- A short link for a robot's track. Two in a row fill the place of one full link; taking one out shortens a worn track by half a pitch. 120 a year.
- Datum: the two hinge pins, parallel, in mm.
- Pins: M5 screws with their shanks as hinges, 0.2 play each. With the play pulled out, this link must add 25.5 to the loop.
- Track width 100. Every link has a middle knuckle 50 wide at one end and a fork with a 50.5 gap at the other, and this one must mate with both.
- Full links are 13 thick. Their shoulders stand 8 from the pin.
- Neighbours tilt by up to 17° round the wheels.
- Load: up to 1 kN along the track.
- Mud, grit, water and kerbs.

At 120 a year a mould would never pay, so the shape must come out of flat plate. I cut the plan, with its tongue and fork, by water jet from 12 mm aluminium 6061-T6 and drill one pin hole across each. Bare aluminium would wear on steel pins in grit, so the link is hard anodised, 25 µm thick. Its edges are rounded by 0.5 mm first: the coat would chip on sharp ones, and they would cut the tyres.

The holes are 5.2 mm with the coat on and stand 25.3 mm apart; the play adds the other 0.2 mm.

Plate leaves the ends square. A corner lies 8.5 mm from the pin, so this link's own shoulders stand back 8.5 mm. Against a full link's 8 mm shoulder it also clears: tilted by 17° the end reaches only 6 × (cos 17° + sin 17°) = 7.5 mm.

At the pin, the tongue keeps 50 × (12 − 5.2) = 340 mm² and the fork 337 mm². At 1 kN that is 3 MPa. The weak place is the bar between tongue and fork, which is only 25.3 − 2 × 8.5 = 8.3 mm long. Each leg of the fork pulls on it with 500 N, about 12.5 mm out if it bears evenly on its pin, and bends it to 500 × 12.5 / (12 × 8.3² / 6) = 45 MPa, in an inside corner of 1 mm radius. Acetal yields at about 65 MPa, and that leaves too little for a pull that comes back at every start. Aluminium 6061-T6 yields at about 275 MPa: even if that corner doubles the stress, 90 MPa is only a third of it. A pull that comes and goes tires the metal too: 0 to 90 MPa counts like 45 / (1 − 45 / 310) = 53 MPa to and fro. The hard coat can halve what the bare metal bears, from about 95 to 48 MPa for 500 million pulls, which would be too little. But 100 starts a day make only 365,000 in ten years, and for so few the bare metal bears about 140 MPa and the coated one still 70.

It has no tread blocks, which two links in a loop can spare.

CAD program (CadQuery, mm):

```python
"""Half link, of 12 mm aluminium 6061-T6, hard anodised; its edges, left sharp in this model, are rounded by 0.5 before the coat, and the sizes include the coat."""

import cadquery as cq

BOTH = (1, -1)  # left and right, or front and rear
LINK_PITCH = 50.8
LINK_W = 100
KNUCKLE_W, KNUCKLE_PLAY, TRACK_PIN, PIN_PLAY = 50, 0.25, 5, 0.2  # the middle knuckle, its play a side, and the M5 pin with its play
PIN_HOLE, PULLED_PITCH = TRACK_PIN + PIN_PLAY, LINK_PITCH + PIN_PLAY  # the loop is laid out with the play pulled out of every joint
HALF_PITCH = PULLED_PITCH / 2 - PIN_PLAY
HALF_T = 12
HALF_SHOULDER = 8.5

end, inner, half, narrow = (HALF_PITCH + HALF_T) / 2, HALF_PITCH / 2 - HALF_SHOULDER, LINK_W / 2, KNUCKLE_W / 2
side = [(-end, narrow), (-inner, narrow), (-inner, half), (end, half), (end, narrow + KNUCKLE_PLAY), (inner, narrow + KNUCKLE_PLAY)]
link = (
    cq.Workplane("XY")
    .polyline(side + [(x, -y) for x, y in side[::-1]])
    .close()
    .extrude(HALF_T / 2, both=True)
    .edges("|Z")
    .fillet(1)
    .copyWorkplane(cq.Workplane("XZ", origin=(0, -half, 0)))
    .pushPoints([(s * HALF_PITCH / 2, 0) for s in BOTH])
    .hole(PIN_HOLE)
)

result = link
```
